A server rack's roof has two square cable openings, 115 mm with 5 mm corners. Where no cable comes through, they have to be closed. The roof is painted steel and has two M5 threads for each opening, at opposite corners, 66.5 mm from the opening's centre in both directions. Cable trays hang 50 mm above the roof. The cover carries nothing, but it must be bonded to the earthed roof although both are painted, and come off with a hand tool. 1,000 a year.

Nothing loads this cover, so a flat plate is enough: 1.2 mm DC01, laser-cut and powder-coated, with no bends. At 151 mm square it laps the opening by 18 mm all round. That takes in the screws, with 9 mm from hole centre to edge. The corners are rounded at 6 mm.

Two 5.5 mm holes at opposite corners match the roof's threads. A toothed washer under each screw head bites through the powder and makes the earth bond, so the cover needs no masked patch.

The model, in CadQuery:

```python
"""Hatch cover."""

import cadquery as cq

SIDES = (-1, 1)
HATCH = 115
HATCH_LAP = 18
HATCH_T = 1.2
HATCH_HOLES = [(s * (HATCH + HATCH_LAP) / 2,) * 2 for s in SIDES]

cover = (
    cq.Workplane("XY")
    .rect(HATCH + 2 * HATCH_LAP, HATCH + 2 * HATCH_LAP)
    .extrude(HATCH_T)
    .edges("|Z")
    .fillet(6)
    .faces(">Z")
    .workplane(origin=(0, 0, 0))
    .pushPoints(HATCH_HOLES)
    .hole(5.5)
)

result = cover
```
